A gear grinding machine damps its upright work spindle with a loose steel ring, which lies in a recess of the drive gear and slips when the spindle oscillates. Design the layer on which the ring slides.

- The recess is an annular groove in the gear's upper face: 108 mm inside, 180 mm outside, 15 mm deep, with a flat floor.
- The ring is 110 mm inside, 179.7 mm outside and 14 mm high. It weighs 1.7 kg, is pressed down by nothing else, and should end level with the gear's face.
- It must start to slip gently, without sticking first.
- The gear turns at up to 560 rpm in gear oil, and tilts by up to 45°.
- The layer must stay with the gear when the ring moves.
- Quantity: 40 a year.

What matters here is friction. Steel on steel would stick and then jerk free, while PTFE slideway liner has nearly the same friction at rest as in motion. With a coefficient of about 0.1, the ring slips at 1.7 · 9.81 N · 0.1 · 0.072 m = 0.12 N m. Small oscillations of the spindle are then enough to rub energy away. That estimate is for a dry liner, upright; tilted, the ring also rubs on the recess's steel wall.

The liner is 1 mm thick, which is what the 15 mm recess leaves under the 14 mm ring. It is a flat ring, 109 mm inside and 179 mm outside. The 0.5 mm of room at each edge lets it lie flat on the floor without riding up in the corners.

It is glued to the gear with epoxy, so it stays when the ring moves. Glue does not hold on plain PTFE, so the liner is bought with one side etched, and that side goes down. Gear oil does not attack PTFE. A circle cutter cuts it from sheet; a laser must not, as PTFE gives off poisonous fumes in its beam.

CAD program (CadQuery, mm):

```python
"""Slip liner, about the spindle's axis. z = 0 lies 380 above the gear's upper face, and the recess's floor at z = -395."""

import cadquery as cq

DRIVE_GEAR_Z = (-405, -380)
DAMPER = (108, 180, 15)
SLIP_LINER = 1

DAMPER_FLOOR = DRIVE_GEAR_Z[1] - DAMPER[2]

liner = (
    cq.Workplane("XY", origin=(0, 0, DAMPER_FLOOR))
    .circle((DAMPER[1] - 1) / 2)
    .circle((DAMPER[0] + 1) / 2)
    .extrude(SLIP_LINER)
)

result = liner
```
